A supply cord enters the housing of a window robot here and hangs free outside, swinging as the robot moves. The sleeve protects the cord at the edge and keeps twist and push from the housing's inside. A separate rope catches falls, so the cord bears only its own weight.

Datum: cord axis at the wall's outer face; mm.

- Cord: round, 3.5 across.
- Wall: about 1.8 thick, with a 5.6 square opening that closes round the sleeve when the two shells meet. Outside, the wall is hollow with a radius of 7.25, so it stands 1.0 further out at 3.7 from the axis.
- Pocket inside: from 2.3 to 5.4 behind the outer face, 12.2 wide, open at the top, with a slot for the cord at its back.
- Damp, outdoor air.
- One per robot, 50,000 a year.

A soft TPE moulding bends with the cord and does not cut into it. The mould parts along the axis, and the cord lies in it and forms the 3.5 mm bore.

The neck is 5.6 mm square to fill the opening, so the sleeve cannot turn there. Behind it a flange 12 mm square and 3 mm thick drops into the pocket. The pocket's sides take twist and its back takes push. A pull brings the flange against the wall, which it overlaps by 3.2 mm a side.

Outside, a round collar of 7.4 mm covers the opening's sides and slopes down toward the cord. The neck is 3.6 mm long, which puts the collar 1.3 mm outside the wall's deepest point, just clear of its hollow face.

Moulded on the cord, the sleeve fits it without play. A pull test has to show whether it grips the cord firmly enough.

The model, in CadQuery:

```python
"""Cord sleeve. Its square neck is clamped between cover and base, and its square flange lies in the base's pocket. Its axis is z, outward up; z = 0 is the neck's middle, 0.5 mm behind the wall's outer face."""

import cadquery as cq

CORD_D = 3.5
SLEEVE_NECK = 5.6
SLEEVE_NECK_L = 3.6
SLEEVE_D = 7.4
SLEEVE_FLANGE, SLEEVE_FLANGE_T = 12, 3  # square, in a pocket of the base

neck = SLEEVE_NECK_L / 2

collar = (
    cq.Workplane("XZ")
    .polyline([
        (0, neck),
        (SLEEVE_D / 2, neck),
        (SLEEVE_D / 2, neck + 1.6),
        (CORD_D / 2 + 0.9, neck + 2.6),
        (0, neck + 2.6),
    ])
    .close()
    .revolve(360, (0, 0, 0), (0, 1, 0))
    .edges("%CIRCLE")
    .edges(">>Z[1]")
    .fillet(0.5)
)

flange = (
    cq.Workplane("XY", origin=(0, 0, -neck))
    .rect(SLEEVE_FLANGE, SLEEVE_FLANGE)
    .extrude(-SLEEVE_FLANGE_T)
)

sleeve = (
    cq.Workplane("XY")
    .box(SLEEVE_NECK, SLEEVE_NECK, SLEEVE_NECK_L)
    .union(collar)
    .union(flange)
    .cut(cq.Workplane("XY").circle(CORD_D / 2).extrude(10, both=True))
)

result = sleeve
```
